- Job: a face guard that a child swings down over a toy robot's eyes or up over its head. It must stay in either place.
- Datum: the ear axis at mid-width.
- Ears: bosses 11 mm across with faces 34.8 apart. From each, a pin 8.2 across stands 3.0 further out. The pins are one with the head.
- Head: nothing on the swept part stands more than 18.8 from the axis at mid-width.
- Lower stop: a chin block up to 8.6 wide, top 3.7 below the axis, reaching 20.4 forward.
- Upper stop: a lug 5 wide behind the head, top about 1.3 below the axis, reaching 20.4 back.
- Down, it hides eyes 11 apart and 2.5 above the axis. Up, it frees a window that ends 12.8 above the axis.
- Drops from 850 mm, indoors.
- 200,000 a year.

With the pins fixed to the head, the guard has to open, snap over them and then supply its own friction. ABS 1.4 mm thick is springy enough for a bow of this size, and it is tough.

Each cheek ends in a ring 13.2 mm across with an 8.45 mm hole. The inner faces are moulded 34.0 mm apart, so each presses 0.4 mm against its boss and the guard stays put. To fit it, each cheek springs out 3.4 mm, once.

The inside radius is 19.4 mm in the middle, 0.6 clear of the head. The shell spans about 104° in the middle, and its travel between the stops is 90°. An arched notch 3.7 mm deep in the front edge comes to rest on the chin block; the rear edge meets the lug.

The ear holes lie across the mould's opening direction, so a slide on each side forms cheek and hole. Two shallow panel lines decorate the dome.

CAD program (CadQuery, mm):

```python
"""Mask, drawn as it lies in its mould: X runs along the ear axis from mid-width, +Z is outward, and the front edge is toward -Y.

The parting is the XY plane. On the head, +Z points 43 degrees up from straight ahead with the mask down, and 133 degrees with it up.
"""

import math
import cadquery as cq

LEAST_DRAFT = 0.6
RUN = 0.25
MASK_DIP = 5
CHIN_TOP = -3.7
CHIN_Y = 20.4
EAR_X = 17.4
EAR_PIN_D = 8.2
MASK_DOME = ((0, 20.8, 0), (6, 20.2, 12), (11.5, 18.1, 31), (15.6, 14.4, 54), (17.9, 9.6, 74), (18.7, 5, 86))  # (across, radius, slope)
CHEEK_X = EAR_X - 0.4  # the mask's cheeks spring out and rub on the ear bosses; drawn as moulded, 0.4 into them
MASK_T, MASK_X, MASK_RING_D, MASK_HALF, MASK_EDGE = 1.4, 19, 13.2, 48, 5.6
MASK_NOTCH, MASK_LINE, MASK_LINE_DEPTH = (11.5, 7.6), (10.8, 18.5, 29), 0.3  # half widths 1 mm outside the edge and at the top, before rounding; a panel line on each side

SECTION = cq.Plane(origin=(0, 0, 0), xDir=(1, 0, 0), normal=(0, 1, 0))  # profiles (across, radius) to turn about the ear axis


def tan(degrees):
    return math.tan(math.radians(degrees))


def mask_edge(way):
    """The plane of the mask's front (1) or rear (-1) edge; the mask lies on the side of its normal."""
    normal = cq.Vector(0, way * math.cos(math.radians(MASK_HALF)), math.sin(math.radians(MASK_HALF)))
    return cq.Plane(origin=normal * (-MASK_EDGE if way > 0 else -1), xDir=(1, 0, 0), normal=normal)


def mask_dome(wall=0.0):
    points = [(x - wall * math.sin(math.radians(a)), r - wall * math.cos(math.radians(a))) for x, r, a in MASK_DOME]
    end = points[-1][0]
    return (
        cq.Workplane(SECTION)
        .spline([(-x, r) for x, r in points[:0:-1]] + points)
        .lineTo(end, 0)
        .lineTo(-end, 0)
        .close()
        .revolve(360, (0, 0, 0), (1, 0, 0))
    )


def panel_line():
    x, r, slope = MASK_LINE
    angles = [math.radians(slope + 90 * k) for k in range(4)]
    return (
        cq.Workplane(SECTION)
        .polyline([(x + MASK_LINE_DEPTH * math.cos(a), r - MASK_LINE_DEPTH * math.sin(a)) for a in angles])
        .close()
        .revolve(360, (0, 0, 0), (1, 0, 0))
    )


def notch():
    """The arched notch. Lowered, the mask covers the eyes, and the notch rests on the chin."""
    (mouth, top), edge = MASK_NOTCH, mask_edge(1)
    depth = MASK_EDGE + CHIN_TOP * math.cos(math.radians(MASK_DIP)) + CHIN_Y * math.sin(math.radians(MASK_DIP))
    arch = (
        cq.Sketch()
        .polygon([(-mouth, -1), (mouth, -1), (top, depth), (-top, depth), (-mouth, -1)])
        .vertices(">Y")
        .fillet(9)
    )
    plane = cq.Plane(origin=edge.origin, xDir=(1, 0, 0), normal=edge.yDir * -1)
    return cq.Workplane(plane).workplane(offset=10).placeSketch(arch).extrude(20)


def ear_ring():
    """The round at the +X ear; its end is crowned 3 degrees for draft."""
    start, end, radius = CHEEK_X - 1.1, MASK_X - 0.3, MASK_RING_D / 2
    crown = radius * tan(3)
    return (
        cq.Workplane(SECTION)
        .polyline([(start, 0), (start, radius), (end, radius), (end + crown, 0.5), (end + crown, 0)])
        .close()
        .revolve(360, (0, 0, 0), (1, 0, 0))
        .edges("%CIRCLE")
        .edges(">>X[-2]")
        .fillet(0.5)
    )


# the dome with its panel lines, trimmed to the front and rear edges
line = panel_line()
mask = mask_dome().cut(line).cut(line.mirror("YZ"))
for way in (1, -1):
    mask = mask.intersect(cq.Workplane(mask_edge(way)).rect(60, 80).extrude(60))
mask = mask.cut(notch())

# the ear rings
ring = ear_ring()
mask = mask.union(ring).union(ring.mirror("YZ"))

# the inside, between drafted cheeks
cheeks = (
    cq.Workplane("XY", origin=(0, 0, -10))
    .rect(2 * (CHEEK_X + 10 * tan(LEAST_DRAFT)), 60)
    .extrude(35, taper=LEAST_DRAFT)
)
mask = mask.cut(mask_dome(MASK_T).intersect(cheeks))

# the holes for the ear pins
mask = mask.cut(cq.Workplane("YZ", origin=(-22, 0, 0)).circle((EAR_PIN_D + RUN) / 2).extrude(44))

result = mask
```
